Under the laminated core of a contactor's magnet, a soft part must press the core up against its two retainers and absorb the armature's landing, about 0.1 J, up to 300 times an hour. The core's underside is 22 mm wide and 81 mm long, including a lug of 8 mm at each end, and lies 3.5 mm above a flat steel floor when the lugs touch the retainers; the space round it is 23 x 81.5 mm. The core carries a film of oil, and 12,000 parts are needed a year.

Oil rules out natural rubber, so I take NBR of 40 Shore A. The sheet is 4 mm thick and is squeezed to 3.5 mm, which holds the core up without play.

A full sheet of 22 x 81 mm has twice the area and can bulge only at its outer edge. Where its faces grip, it would need about eleven times the force to squeeze, so the middle is cut out. The frame keeps 4 mm along the sides and 8 mm under each lug, about 875 mm² in all. With a modulus near 1.7 MPa, the preload is 875 x 1.7 x 0.5/4 = about 190 N if oil lets both faces slide. Where they grip, the ratio of loaded area to free edge area, 875/(359 x 4) = 0.61, stiffens the rubber by 1 + 2 x 0.85 x 0.61² = 1.6 times, and the preload is about 300 N. The landing's 0.1 J then squeezes it roughly 0.3 to 0.4 mm further, to be confirmed by test.

The outer corners have a 1 mm radius and the window's corners 2 mm, so that no tear starts there. A flat frame is cut from sheet with a steel-rule die, which is cheap tooling for 12,000 pieces.

CAD program (OpenSCAD, mm):

```openscad
// Core pad.

$fn = 96;

MAGNET_W = 22;
PAD_FREE = 4;
PAD_WEB = 4;
LEG = 21;
LEGS_Y = [-86, -42];
CORE_Y = (LEGS_Y[0] + LEGS_Y[1] + LEG) / 2;
LUG_L = 8;
CORE_REACH = CORE_Y - LEGS_Y[0];  // from the core's middle to the outside of a leg

eps = 0.01;

module rectangle(width, length, radius) {
    offset(r = radius)
        square([width - 2 * radius, length - 2 * radius], center = true);
}

module core_pad() {
    x = MAGNET_W / 2;
    y = CORE_REACH + LUG_L;

    difference() {
        linear_extrude(height = PAD_FREE)
            rectangle(2 * x, 2 * y, 1);

        // window
        translate([0, 0, -eps])
            linear_extrude(height = PAD_FREE + 2 * eps)
                rectangle(2 * (x - PAD_WEB), 2 * (y - LUG_L), 2);
    }
}

core_pad();
```
